Behind the cockpit of a toy desert racer sits an engine that does nothing but look right. From half a metre it should read as an air-cooled racing engine.

Measure from the midpoint between its two fixing holes, on the deck's flat top.
- The deck has 2.2 mm holes at 9 mm left and right. Screws of 2 mm come up through them and reach 4 mm above the deck.
- The cockpit bulkhead is 17 mm ahead, and a cage bar 22.8 mm behind.
- Cage rails leave 24 mm each side of the middle below 5.5 mm height, as far as 10 mm behind the holes. Elsewhere they leave 21 mm.
- The cage is lowered over it afterwards.
- It carries no load but must stay on when the car falls from a table.
- Mass counts.
- 100,000 a year.

Since it only has to look right and weigh little, I make it a hollow ABS cup, open at the foot, with walls of about 1.5 mm. A two-part injection mould is enough if every detail can be drawn upward.

Ten cooling fins, 1 mm thick at 2.5 mm pitch, stand 1 mm off the block and end at a smooth crankcase 7 mm high. A round air filter, 13 mm across at its foot, rises to 16.6 mm and is cored from below.

Two ribbed hoses lie across the foot. They reach 22.5 mm each side and are under 5 mm high, so they stay in the wider room below the cage rails. Their flanks run straight down to the deck, so they leave no undercut.

Two bosses inside, 4.5 mm across at the roof and tied into it, take the screws in 1.6 mm pilot holes 12.5 mm deep. Beyond 5 mm, past the screws' tips, the holes taper, so that their long core pins draw out.

A plain hollow would leave three places too thick, which costs weight and cooling time and risks sink marks where they show: the crankcase's side walls would be 2.7 mm, the hoses solid and 3.8 mm wide at the foot, and over pilot holes of 9 mm about 5 mm of solid plastic would stand. So the hollow widens by 1.2 mm on each side up to 5.5 mm height, each hose has a slot from below, 1.2 mm wide and 2.7 mm deep, and the depth of the pilot holes leaves under 2 mm between them and the foot of the fins.

The model, in CadQuery:

```python
"""Dummy engine. A finned dummy with an air filter and two hoses; it stands on z = 0.
y runs rearward from the middle of the car; the midpoint between the fixing holes is at (0, 43.5, 0)."""

import math
import cadquery as cq

HIP_X = 42.5
WALL = 1.5
DRAFT = 0.7  # degrees
PILOT_D = 1.6
BOSS_D = 4.4
TAIL_Y = 73.5
ENGINE = [(34, 15, 14), (45, 15.5, 14.5), (54, 15, 12.5), (61, 14, 9)]  # y, half width, height
FINS, FIN_STEP, FIN_T, FIN_H, CRANKCASE_H = 10, 2.5, 1, 1, 7
PIPE_Y, PIPE_D, PIPE_H, PIPE_END_X, PIPE_RINGS = 45, 3.6, 4.2, 22.5, (17.9, 19.8, 21.7)  # a ribbed hose on each side
PIPE_SLOT_W = 1.2  # cores the hoses from below
FILTER_D, FILTER_Y, FILTER_H = 13, 44, 16.3
ENGINE_SCREWS = [(-9, 43.5), (9, 43.5)]
UP, DOWN = (0, 0, 1), (0, 0, -1)
SIDES = (1, -1)


def tan(degrees):
    return math.tan(math.radians(degrees))


def boss(at, d, height, way=UP, draft=DRAFT):
    """A round boss or cored pocket, d across at its foot, that narrows along way."""
    return cq.Workplane(obj=cq.Solid.makeCone(d / 2, d / 2 - height * tan(draft), height, cq.Vector(*at), cq.Vector(*way)))


def hole(at, d, depth, lead):
    """A straight hole, with a lead-in at its mouth."""
    return cq.Workplane("XY", origin=at).circle(d / 2).extrude(depth).union(boss(at, d + 2 * lead, lead, draft=45))


def rib(xs, ys, root, tip, draft=DRAFT):
    """A rib or pocket that spans xs and ys at its tip and widens toward its root."""
    width, length = abs(xs[1] - xs[0]), abs(ys[1] - ys[0])
    more = 2 * abs(tip - root) * tan(draft)
    return (
        cq.Workplane("XY", origin=(sum(xs) / 2, sum(ys) / 2, root))
        .rect(width + more, length + more)
        .workplane(offset=tip - root)
        .rect(width, length)
        .loft(ruled=True)
    )


def engine_section(y, half, height, grow):
    foot, top = half + grow, height + grow
    shoulder = foot - top / tan(82)
    outline = cq.Wire.makePolygon(
        [cq.Vector(-foot, y, 0), cq.Vector(foot, y, 0), cq.Vector(shoulder, y, top), cq.Vector(-shoulder, y, top)], close=True
    )
    return outline.fillet2D(7 + grow, [v for v in outline.Vertices() if v.Z > top / 2])


def engine_block(inset):
    block = cq.Workplane(obj=cq.Solid.makeLoft([engine_section(*row, -inset) for row in ENGINE]))
    return block.intersect(rib((-HIP_X, HIP_X), (ENGINE[0][0] + inset + 0.6, ENGINE[-1][0] - inset - 0.6), 0, FILTER_H, 2))


def engine_fin(y):
    (y0, *before), (y1, *after) = next(pair for pair in zip(ENGINE, ENGINE[1:]) if pair[1][0] > y)
    section = engine_section(y, *(a + (b - a) * (y - y0) / (y1 - y0) for a, b in zip(before, after)), FIN_H)
    return (
        cq.Workplane("XZ", origin=(0, y, 0))
        .add(section)
        .toPending()
        .extrude(FIN_T, both=True)
        .intersect(rib((-HIP_X, HIP_X), (y - FIN_T / 2, y + FIN_T / 2), 0, FILTER_H))
    )


def crankcase(inset):
    """The smooth lower part of the engine, where the fins end, or the hollow that lies inset inside it."""
    case = cq.Workplane(obj=cq.Solid.makeLoft([engine_section(*row, FIN_H + 0.2 - inset) for row in ENGINE]))
    return case.intersect(rib((-HIP_X, HIP_X), (ENGINE[0][0] + 1 + inset, ENGINE[-1][0] - 1 - inset), 0, CRANKCASE_H - inset, 2))


def hose(xs, grow):
    """A length of the hose that lies across the engine's foot."""
    r, middle = PIPE_D / 2 + grow, PIPE_H - PIPE_D / 2
    dy, dz = r * math.cos(math.radians(3)), r * math.sin(math.radians(3))
    return (
        cq.Workplane("YZ")
        .moveTo(PIPE_Y + dy, middle + dz)
        .threePointArc((PIPE_Y, middle + r), (PIPE_Y - dy, middle + dz))
        .lineTo(PIPE_Y - r - 0.1, 0)
        .lineTo(PIPE_Y + r + 0.1, 0)
        .close()
        .extrude(HIP_X, both=True)
        .intersect(rib(xs, (0, TAIL_Y), 0, PIPE_H + grow + 0.1))
    )


middle, top = (ENGINE[0][0] + ENGINE[-1][0]) / 2, ENGINE[0][2]
engine = engine_block(0)
for k in range(FINS):
    engine = engine.union(engine_fin(middle + (k - (FINS - 1) / 2) * FIN_STEP))
engine = engine.union(crankcase(0)).union(hose((-PIPE_END_X, PIPE_END_X), 0))
for x in PIPE_RINGS:
    for side in SIDES:
        engine = engine.union(hose((side * x - 0.4, side * x + 0.4), 0.35))

engine = (
    engine.union(boss((0, FILTER_Y, top - 1), FILTER_D, FILTER_H - top + 1, draft=3))
    .cut(boss((0, FILTER_Y, FILTER_H), FILTER_D - 3, 0.4, DOWN, 20))
    .union(boss((0, FILTER_Y, FILTER_H - 0.4), FILTER_D / 3, 0.7, draft=20))
    .cut(engine_block(WALL))
    .cut(crankcase(WALL))
    .cut(rib((WALL - PIPE_END_X, PIPE_END_X - WALL), (PIPE_Y - PIPE_SLOT_W / 2, PIPE_Y + PIPE_SLOT_W / 2), 0, PIPE_H - WALL))  # cut before the screw bosses, which stay whole
    .cut(boss((0, FILTER_Y, top - 3), FILTER_D - 3.5, FILTER_H - top + 1, draft=3))
)
for x, y in ENGINE_SCREWS:
    engine = (
        engine.union(boss((x, y, top), BOSS_D + 0.1, top, DOWN).intersect(engine_block(WALL / 2)))
        .cut(hole((x, y, 0), PILOT_D, 5, 0.3))
        .cut(boss((x, y, 5), PILOT_D, 7.5))  # past the screw's tip it only cores the boss
    )

result = engine
```
